Each of a drone's six arms is a tube that folds at a hinge, with the motor's leads inside. Spray can enter at the hinge seam, so the tube is to be plugged once on each side of it.
- Tube bore: 28 mm, smooth.
- Through it pass three motor leads of about 5.5 mm, lying in a triangle, and two thin lamp wires. The bundle is about 12 mm across.
- Slack for the fold is kept between the two plugs. They must hold the bundle in place and stop it from rattling on the metal.
- The plug is pushed into the open tube together with the leads.
- IP44 overall; no pressure.
- 720 a year.

A soft ring holds the leads and keeps most of the spray back, without any fastener. I choose closed-cell foam, which doesn't soak up the spray it is there to stop.

The ring is 29.5 mm across in a 28 mm bore. That squeeze of 1.5 mm keeps it in place by friction, yet it can still be pushed along the tube by hand. The 12 mm bore fits round the three leads, and the two thin wires lie in the hollows between them. Small gaps stay open there, which the rain test must judge. A thickness of 10 mm keeps the ring square in the tube.

The shape is flat with straight edges, so it is cut from 10 mm sheet, and 720 pieces need no mould.

CAD program (CadQuery, mm):

```python
"""Lead seal."""

import cadquery as cq

ARM_D, ARM_WALL = 30, 1
SEAL_T = 10
SEAL_BORE = 12
SEAL_SQUEEZE = 1.5

result = (
    cq.Workplane("XY")
    .circle(ARM_D / 2 - ARM_WALL + SEAL_SQUEEZE / 2)
    .circle(SEAL_BORE / 2)
    .extrude(SEAL_T)
)
```
